Each stabiliser half of a drone plugs onto the tail cone and is locked by a thumb screw. This part faces the cone at that joint, on the left and on the right.

Datum: nose of the joint's section, on its chord plane; sizes run aft.

- Section: symmetrical, 16 mm thick, from a 160 mm chord; it must end by 119 mm aft to clear the elevator drive.
- Depth available over the cone's foam stub: 8.5 mm. The stub fills the nose as far as 51 mm aft.
- A 6 mm carbon tube crosses at 44 mm and carries the bending.
- A tongue 7 × 7 mm and 8 mm long enters from outside at 77 mm.
- M3 thumb screw from below, shank 8 mm; it pins the tongue 4.25 mm behind the face.
- Air load on the half: 8 N.
- Sun, rain, frequent dismantling.
- 4,000 a year.

With 4,000 needed in two hands, one moulding that fits both sides is worth designing for. The section is symmetrical, so I make everything else symmetrical about the chord plane too. Turned over, the left plate is the right one. ASA suits the sun and the small load.

It is a cup with a 1.5 mm web on the joint and a skirt of about the same thickness over the foam. The tube's hole is 6.2 mm.

At 77 mm the skirt becomes a solid block round a 7.2 mm square socket, which keeps the tongue from twisting. The block has flat faces about 8 mm above and below the chord, so the screw's head seats squarely. One 4 mm hole, drilled right through after moulding, takes a 4 mm threaded insert from each face. Whichever is underneath takes the screw. Backed out 4 mm, the screw frees the tongue but stays in its thread.

A shallow recess, 30 mm long, lies in each face of the skirt.

The part in build123d (millimetres):

```python
"""Tail plate. On the tail cone; it takes the stabiliser's tongue. With a bright insert in each face, it fits either side.
A thumb screw in the lower insert pins the tongue; backed out 4, it frees it and stays in its thread.
Drawn as the left plate in its place on the drone: x forward, y outboard, z up. The brief's datum is at x = -626, z = 77; the joint is at y = 51.5."""

import math
from functools import cache
from build123d import *

GLUE = 0.1  # gap of a glue line
EDGE = 3
PLATE_WALL, PLATE_WEB = 1.5, 1.5
TUBE_PLAY = 0.2
TAIL_Z, TAIL_JOINT_Y, TAIL_BAND = 77, 51.5, 8.5
STAB = [(TAIL_JOINT_Y + TAIL_BAND, -626, -786, 16), (220, -663, -786, 12)]
TAIL_TUBE = dict(x=-670, z=TAIL_Z, d=6, bore=5, length=270)
TAIL_SCREW_X, TAIL_TONGUE = -703, (7, 8, 7)  # tongue along x, y, z
INSERT_HOLE = 4
TAIL_RECESS, TAIL_RECESS_DEPTH = (-682, -652, 45), 0.5  # the oblong in each tail plate: x to x, and y of its inner edge. It runs out at the joint face, for the tool to draw
FITTING_R = 4.5
ELEVATOR_X = -750


def outline(corners, plane=Plane.XY):
    """A face through corners (u, v) or (u, v, radius)."""
    with BuildSketch() as sketch:
        with BuildLine():
            Polyline(*[c[:2] for c in corners], close=True)
        make_face()
        for u, v, radius in (c for c in corners if len(c) > 2):
            fillet(sketch.vertices().sort_by_distance((u, v, 0))[0], radius)
    face = sketch.face()
    return plane * (face if face.normal_at().Z > 0 else -face)


def inset(corners, by):
    """The corners of an outline whose sides are all moved inward."""
    points = [Vector(c[:2]) for c in corners]
    hand = math.copysign(1, sum(a.cross(b).Z for a, b in zip(points, points[1:] + points[:1])))
    moved = []
    for k, corner in enumerate(corners):
        come, go = (points[k] - points[k - 1]).normalized(), (points[(k + 1) % len(points)] - points[k]).normalized()
        at = points[k] + Vector(0, 0, hand).cross(come + go) * (by / (1 + come.dot(go)))
        moved.append((at.X, at.Y, *(r - by * math.copysign(1, hand * come.cross(go).Z) for r in corner[2:])))
    return moved


def prism(corners, axis, start, end, draft=0):
    """Corners (y, z), (x, z) or (x, y), drawn along the axis "x", "y" or "z"; it narrows by draft toward its end."""
    planes = [{"x": Plane.YZ.offset(at), "y": Plane.XZ.offset(-at), "z": Plane.XY.offset(at)}[axis] for at in (start, end)]
    if not draft:
        return Solid.extrude(outline(corners, planes[0]), planes[1].origin - planes[0].origin)
    ends = corners, inset(corners, abs(end - start) * math.tan(math.radians(draft)))
    return Solid.make_loft([outline(c, plane).outer_wire() for c, plane in zip(ends, planes)], ruled=True)


def oblong(u0, u1, v0, v1, radius=0):
    return [(u, v, radius) if radius else (u, v) for u, v in ((u0, v0), (u1, v0), (u1, v1), (u0, v1))]


def rod(d, start, way, length, draft=0):
    plane = Plane(start, z_dir=way)
    return Solid.make_cone(d / 2, d / 2 - length * math.tan(math.radians(draft)), length, plane) if draft else Solid.make_cylinder(d / 2, length, plane)


def foil(upper, lower, grow=0.0, end=1.0, nose=0.0):
    """A blunt-edged aerofoil from two functions of the share of the chord, which give (along, across).
    grow: offset all round; end: share of the chord where it is cut off; nose: how far the front is drawn out."""
    points = []
    for k in range(-12, 13):
        u = abs(k) / 12
        out = Vector(1.2 * (1 - u * u) ** 24, math.copysign(1 - (1 - u) ** 6, k))
        points.append(Vector(*(upper if k > 0 else lower)(end * u * u)) + out * grow + Vector(nose * (1 - u * u) ** 8, 0))
    return Wire([Edge.make_spline(points, parameters=list(range(25))), Edge.make_line(points[-1], points[0])])


def tail_half(s, thickness):
    return EDGE / 2 * s + (thickness - EDGE / 3) / 2 * math.sqrt(s) * (1 - s) / 0.385


def tail_foil(chord, thickness, **how):
    """A symmetric section, its nose at the origin."""
    return foil(lambda s: (-chord * s, tail_half(s, thickness)), lambda s: (-chord * s, -tail_half(s, thickness)), **how)


def stab_foil(y, front, rear, thickness, **how):
    return Plane.XZ.offset(-y) * Pos(front, TAIL_Z) * tail_foil(front - rear, thickness, **how)


def stab_root(y, rear=None, **how):
    """The stabiliser's root section, cut off at x = rear."""
    _, front, edge, thickness = STAB[0]
    return stab_foil(y, front, edge, thickness, end=(front - rear) / (front - edge) if rear else 1, **how)


def stab_half(x):
    _, front, rear, thickness = STAB[0]
    return tail_half((front - x) / (front - rear), thickness)


def drilled(holes):
    """Holes (at, along, d, depth) with the drill's point."""
    return [Plane(at, z_dir=along) * Solid.revolve(outline([(0, 0), (d / 2, 0), (d / 2, depth), (0, depth + 0.3 * d)], Plane.XZ), 360, Axis.Z) for at, along, d, depth in holes]


TAIL_PLATE_END = ELEVATOR_X + FITTING_R + 0.5
TAIL_SCREW_Y = TAIL_JOINT_Y - TAIL_BAND / 2
TAIL_PAD = stab_half(TAIL_SCREW_X + 4.5) + 0.1  # the flat under the thumb screw's head, from the chord


def tail_cup(way):
    face, inner, rim = TAIL_JOINT_Y + way * GLUE, TAIL_JOINT_Y + way * (GLUE + PLATE_WEB), TAIL_JOINT_Y + way * (TAIL_BAND - GLUE)
    with BuildPart() as cup:
        add(Solid.make_loft([stab_root(face, TAIL_PLATE_END + 0.15, grow=-0.15), stab_root(rim, TAIL_PLATE_END)]))
        add(Solid.make_loft([stab_root(inner, TAIL_PLATE_END + PLATE_WALL + 0.15, grow=-PLATE_WALL - 0.15), stab_root(rim + way * 0.5, TAIL_PLATE_END + PLATE_WALL, grow=-PLATE_WALL + 0.02)]), mode=Mode.SUBTRACT)
        add(rod(TAIL_TUBE["d"] + TUBE_PLAY, (TAIL_TUBE["x"], face, TAIL_Z), (0, way, 0), PLATE_WEB), mode=Mode.SUBTRACT)
    return cup.part


@cache
def tail_plate_blank():
    face, rim, (long, _, high) = TAIL_JOINT_Y - GLUE, TAIL_JOINT_Y - TAIL_BAND + GLUE, TAIL_TONGUE
    rear, front, inner = TAIL_RECESS
    bed = Solid.make_loft([stab_root(face + 1, TAIL_PLATE_END, grow=-TAIL_RECESS_DEPTH - 0.15), stab_root(rim, TAIL_PLATE_END, grow=-TAIL_RECESS_DEPTH)])
    with BuildPart() as plate:
        add(tail_cup(-1))
        add(prism([(rear, inner, 2), (front, inner, 2), (front + 0.2, face + 0.5), (rear - 0.2, face + 0.5)], "z", TAIL_Z - 12, TAIL_Z + 12).cut(bed), mode=Mode.SUBTRACT)
        add(prism(oblong(TAIL_SCREW_X - 4.5, TAIL_SCREW_X + 4.5, TAIL_Z - TAIL_PAD - 0.05, TAIL_Z + TAIL_PAD + 0.05), "y", rim, face, 0.6))  # pad for the screw
        add(prism(oblong(TAIL_SCREW_X - 5.4, TAIL_SCREW_X + 5.4, TAIL_Z - TAIL_PAD + 1, TAIL_Z + TAIL_PAD - 1), "y", face - 1, rim, 0.6))  # socket
        add(prism(oblong(TAIL_SCREW_X - long / 2 - GLUE, TAIL_SCREW_X + long / 2 + GLUE, TAIL_Z - high / 2 - GLUE, TAIL_Z + high / 2 + GLUE), "y", face, rim, 0.6), mode=Mode.SUBTRACT)
    return plate.part


def tail_screw_hole(d):
    return [(Vector(TAIL_SCREW_X, TAIL_SCREW_Y, TAIL_Z + 9), Vector(0, 0, -1), d, 18)]


with BuildPart() as plate:
    add(tail_plate_blank())
    add(drilled(tail_screw_hole(INSERT_HOLE)), mode=Mode.SUBTRACT)

result = plate.part
```
